Behind this cover lie a furnace's live terminals, so it must keep fingers out and come off only with a tool. x and y run from the opening's centre, seen from behind. The opening is 597 wide and 162 high. Above and below it lies flat sheet with Ø3.2 pilot holes for 4.2 mm tapping screws, at x = −275, 0 and 275, y = ±91. The furnace is 600 mm wide.

The cover carries two fans at (±190, 0). Each is 120 mm square with M4 fixings on a 105 mm square, and draws in 45 m³/h. It also carries the mains switch, a snap-in body of 23 × 32 at (100, 40), and an M16 cable gland at (100, −45). As it bears mains parts, it needs an earth lead of its own, on a flanged M4 weld stud on its inner face at (−70, −10). Indoors, 100 a year.

A flat sheet is enough, since the screws pull it against the furnace above and below. It is DC01, 1.21 mm, laser-cut without a fold and powder coated. The earth stud is a bought part, not drawn here. It is welded on before coating, and its thread and flange are masked, so that the lead's ring lug lies on bare metal.

At 590 × 202 it overlaps the opening by 20 mm at top and bottom, where the screws sit, and stays 5 mm inside the furnace's outline at each end. A gap of 3.5 mm is left beside each side wall, too narrow for a finger.

The fan guards are cut into the sheet, which saves two wire grilles. Each has ten slots, 6 mm wide and 64 to 112 long, that follow the fan's circle. They open 56 cm², so 45 m³/h enters at about 2.2 m/s.

Screw holes are 5 mm, for the tapping screws and the fans alike. The switch window is 23.2 × 32.2, and the gland's hole 16.2.

The part in FreeCAD (millimetres):

```python
"""Rear cover."""

import FreeCAD as App
import Part
from FreeCAD import Vector

T12 = 1.21
SLOT_W = 6
FAN_HOLES = 105
GAUGE_SWITCH = (26, 36)
REAR_COVER = (590, 202)


def corners(w, h, at):
    return [at + Vector(i * w / 2, j * h / 2, 0) for i in (-1, 1) for j in (-1, 1)]


def brick(w, h, z0, z1, at=Vector(), r=0):
    box = Part.makeBox(w, h, z1 - z0, at + Vector(-w / 2, -h / 2, z0))
    if r:
        upright = [e for e in box.Edges if e.BoundBox.ZLength > (z1 - z0) / 2]
        box = box.makeFillet(r, upright)
    return box


def bore(d, z0, z1, at):
    return Part.makeCylinder(d / 2, z1 - z0, at + Vector(0, 0, z0))


def slot(length, width, z0, z1, at):
    r = width / 2
    x = length / 2 - r
    a, b = at + Vector(-x, -r, z0), at + Vector(x, -r, z0)
    c, d = at + Vector(x, r, z0), at + Vector(-x, r, z0)
    outline = Part.Wire([
        Part.LineSegment(a, b).toShape(),
        Part.Arc(b, at + Vector(x + r, 0, z0), c).toShape(),
        Part.LineSegment(c, d).toShape(),
        Part.Arc(d, at + Vector(-x - r, 0, z0), a).toShape(),
    ])
    return Part.Face(outline).extrude(Vector(0, 0, z1 - z0))


REAR_SCREWS = [Vector(x, s * (REAR_COVER[1] / 2 - 10), 0) for x in (-275, 0, 275) for s in (-1, 1)]
REAR_FANS = [Vector(s * 190, 0, 0) for s in (-1, 1)]
REAR_GLAND, REAR_SWITCH = Vector(100, -45, 0), Vector(100, 40, 0)

cover = brick(*REAR_COVER, 0, T12, r=4)

# all openings go right through the sheet
low, high = -T12, 2 * T12
cuts = []
for y, length in ((5, 112), (15, 108), (25, 100), (35, 86), (45, 64)):
    for fan in REAR_FANS:
        for s in (-1, 1):
            cuts.append(slot(length, SLOT_W, low, high, fan + Vector(0, s * y, 0)))
fan_screws = [c for fan in REAR_FANS for c in corners(FAN_HOLES, FAN_HOLES, fan)]
cuts += [bore(5, low, high, at) for at in REAR_SCREWS + fan_screws]
cuts.append(bore(16.2, low, high, REAR_GLAND))
cuts.append(brick(GAUGE_SWITCH[0] - 2.8, GAUGE_SWITCH[1] - 3.8, low, high, REAR_SWITCH))

result = cover.cut(cuts)
Part.show(result)
```
